Closes the rear of a brushless motor and holds its rear bearing. Datum: the housing's rear face; minus is away from the motor.

- Housing: 130 outside, bore 110 and free for 3 mm inward, four M5 threads on a 120 circle at 45°.
- Bearing 6205 (25 x 52 x 15), from 0 to -15. It must be free to slide as the shaft warms.
- A wave washer, 44 to 51.5 and 1 high when fitted, pushes the bearing forward with 150 N.
- The shaft leaves to the rear with 23 diameter.
- A flat 6 mm plate lies on the back. The same M5 x 35 screws hold plate, bell and housing, and need 10 in the thread.
- Radial load up to 500 N, when a stop roller presses on the shaft behind.
- 150 a year, indoors, dry.

The screws settle the thickness: 35 less 10 in the thread and 6 in the plate leaves 19. That is enough for bearing, washer and a web behind them.

I turn it from aluminium 6061-T6. The bearing's seat and the spigot are cut in one chucking, so the rear bearing lines up with the housing. The spigot is 109.96 across and 3 high.

The 52 mm seat (H7) is 16 deep from the joint, 15 for the bearing and 1 for the washer. The outer ring can slide in it, and the washer keeps it loaded. At 500 N the seat sees 500 / (52 x 15) = 0.6 MPa, so bare aluminium will do.

A web of 3 mm is left behind the washer to take its 150 N. Its 27 mm hole passes the 23 mm shaft with 2 all round. Four 5.5 holes take the screws. The back is plain and flat for the plate.

The part in build123d (millimetres):

```python
"""Rear bell. z = 0 on the housing. The bearing floats in it on a wave washer."""

from math import cos, radians, sin
from build123d import *

Z = Vector(0, 0, 1)
CUT = Mode.SUBTRACT
BREAK = 0.5  # chamfer on turned edges
CLEAR = {3: 3.4, 4: 4.5, 5: 5.5, 6: 6.6, 8: 9}


def polar(radius, angle, about=(0, 0)):
    return (about[0] + radius * cos(radians(angle)), about[1] + radius * sin(radians(angle)))


def circle_of(count, diameter, start=0):
    return [polar(diameter / 2, start + 360 * k / count) for k in range(count)]


def at(point, way=Z, across=None):
    """A place whose z runs along way."""
    return Plane(origin=point, z_dir=way, x_dir=across).location


SNUG = 0.02
REAR_BEARING = (25, 52, 15, 33.6)
MOTOR_D = 130
STATOR_D = 110
REAR_BELL_T = 19
BELL_BORES = (55, 27)
BELL_SCREWS = circle_of(4, 120, 45)


def outline(corners, plane=Plane.XY):
    """A sketch through corners (x, y), (x, y, radius) or (x, y, -chamfer)."""
    with BuildSketch(plane) as sketch:
        Polygon(*[c[:2] for c in corners], align=None)
        for x, y, size in (c for c in corners if len(c) == 3):
            corner = sketch.vertices().sort_by_distance((x, y, 0))[0]
            if size > 0:
                fillet(corner, size)
            else:
                chamfer(corner, -size)
    return sketch.sketch


def turned(profile, mode=Mode.ADD):
    """Revolves corners (diameter, z) about z."""
    revolve(outline([(c[0] / 2, *c[1:]) for c in profile], Plane.XZ), Axis.Z, mode=mode)


def holes(places, d, depth, way=Z):
    with Locations(*[at(p, way) for p in places]):
        Cylinder(d / 2, depth, align=(Align.CENTER, Align.CENTER, Align.MIN), mode=CUT)


spigot, floor = STATOR_D - 2 * SNUG, -REAR_BEARING[2] - 1
with BuildPart() as part:
    turned([(REAR_BEARING[1], 3, -BREAK), (spigot, 3, -BREAK), (spigot, 0), (MOTOR_D, 0, -BREAK), (MOTOR_D, -REAR_BELL_T, -BREAK), (BELL_BORES[1], -REAR_BELL_T),
            (BELL_BORES[1], floor), (REAR_BEARING[1], floor)])
    holes(BELL_SCREWS, CLEAR[5], REAR_BELL_T, -Z)

result = part.part
```
